This wearing part makes the shut-off in a hand-turned cold-water valve. It lies in a brass cup 33 mm across and 5 mm deep, round a 12 mm collar whose end tapers to 10.6 mm. A 17.5 mm washer clamps it from below and sinks 0.8 mm into it. The cup presses it, without turning, on a flat brass land from 22.6 to 29 mm diameter. Water at 10 bar and up to 40 °C pushes from inside the land, and the closing thrust is up to 2 kN. None may leak past the collar either. Spares are fitted by hand, and production takes 20,000 a year.

The disc has to yield enough to seal on a turned land, yet not be cut through by 2 kN. On the land's 259 mm² that is 7.7 MPa, so the rubber is hard: nitrile of 80 Shore A, which also suits cold water.

It is a plain ring with square edges, cut from 5 mm sheet on a steel-rule die. The 33 mm outside fills the cup, so the rubber is enclosed and cannot spread, and it reaches 2 mm beyond the land.

The bore is 11 mm for a 12 mm collar. The rubber is stretched on over the tapered end and grips the collar, and with the washer's squeeze this closes the leak path through the centre.

Against full water pressure the land is expected to sink only about 0.4 mm, an estimate to be tested. Softer rubber would sink further but wear sooner under a key. Both faces are alike, so a worn disc can be turned over.

The part in CadQuery (millimetres):

```python
"""Seat disc."""

import cadquery as cq

DISC_D, DISC_BORE, DISC_T = 33, 11, 5  # nitrile of 80 Shore A; it fills the holder's cup
outer = DISC_D
bore = DISC_BORE
height = DISC_T

result = cq.Workplane("XY").circle(outer / 2).circle(bore / 2).extrude(height)
```
